Keep dust out of a small ball bearing where a 10 mm shaft leaves an aluminium housing. The shaft swings 90° to and fro, at a mean of up to 540° a second.

Distances run outward from the bearing's outer face. The housing has a seat 15.7 across and 2.2 deep, closed at its far end by a wall with a 12 mm opening. The piece goes in from the bearing's side, before the bearing. The bearing's turning inner ring is 13.8 across; its still outer ring starts at 14.4. The shaft is ground and measures 9.99 here.

Some compressed air may leak through the bearing from inside. It must get out without building up pressure. Greased, 0 to 60 °C. Each drive takes two, so 40,000 a year.

Only 2.2 mm of depth is free, so I mould a plain ring in TPU, 2 mm wide, without a spring or metal insert.

Its outside is 16 mm, 0.3 over the seat, so it holds by its own squeeze. The end wall and the bearing trap it. The thick rim has a 14.4 mm bore toward the bearing. The seat squeezes that to about 14.1, which clears the turning 13.8 inner ring by some 0.15 mm a side. A 14 mm bore would close to about 13.7 and overlap the inner ring, with only the 0.2 mm of spare depth to keep them apart.

One lip reaches inward from the outer face to a 9.7 mm bore. The seat closes this too, to about 9.4, so the squeeze on the shaft is the 0.3 mm a side that I want; a 9.4 mm bore would close to about 9.1 and squeeze by some 0.45. The lip is 0.7 thick at its edge, for little drag. The lip lies at the outer side and the wall's opening leaves its inner part free to give outward. But that part is only 1 mm long and about 0.8 thick: in TPU of about 25 MPa, 1 bar moves its edge some 0.02 mm, far less than the squeeze. So with the lip alone, leaked air would build up pressure behind it. The ring therefore has a vent groove 0.8 wide and 0.3 deep, from its bore across its inner face, along its outside and on across its outer face to 5.5 mm from the axis, where it opens into the wall's opening. At only 0.1 bar, after bends and friction, air runs through its 0.24 mm² at some 60 m/s, which lets out about 0.9 litres a minute, far more than sound seals leak. The stretch on the inner face keeps the way open even if the ring shifts back against the bearing. The lip's edge stays whole, and while air leaks, dust would have to pass the groove's bends against it. When none leaks, fine dust can creep in by the groove, and only the bearing's own seal, as it is a 6900-2RS, then stops it. A lip that leaned inward would be pressed on by that air. A 0.3 chamfer on the leading edge helps the ring into its seat.

The part in CadQuery (millimetres):

```python
"""Dust seal. A ring trapped between the bearing and the housing's end wall. z runs outward from the ring's inner face, which lies 0.2 outside the bearing's outer face."""

import cadquery as cq

squeeze = 0.3  # of the lip on the shaft, a side, once the seat has closed the ring
seat_squeeze = 0.15  # of the seat on the ring, a side; both bores close by about as much
lead_in = 0.3
dust_seal_d, dust_seal_w = 16, 2
dust_rim_bore_d = 14.4  # clears the bearing's inner ring once the seat has closed it
dust_lip_t = 0.7
vent_w, vent_depth, vent_end_r = 0.8, 0.3, 5.5  # ends within the wall's 12 mm opening
shaft_d = 10  # over the nickel
shaft_r = shaft_d / 2

outer, foot, lip = dust_seal_d / 2, dust_rim_bore_d / 2, shaft_r - squeeze + seat_squeeze
seal = (
    cq.Workplane("XZ")
    .polyline([
        (foot, 0), (outer, 0), (outer, dust_seal_w - lead_in), (outer - lead_in, dust_seal_w),
        (lip, dust_seal_w), (lip, dust_seal_w - dust_lip_t), (foot, dust_seal_w / 2),
    ])
    .close()
    .revolve(360, (0, 0, 0), (0, 1, 0))
)

# Vent groove across the inner face, along the outside and across the outer face
side, top = outer - vent_depth, dust_seal_w - vent_depth
vent = (
    cq.Workplane("YZ")
    .polyline([
        (vent_end_r, -vent_depth), (outer + vent_depth, -vent_depth),
        (outer + vent_depth, dust_seal_w + vent_depth), (vent_end_r, dust_seal_w + vent_depth),
        (vent_end_r, top), (side, top), (side, vent_depth), (vent_end_r, vent_depth),
    ])
    .close()
    .extrude(vent_w / 2, both=True)
)

result = seal.cut(vent)
```
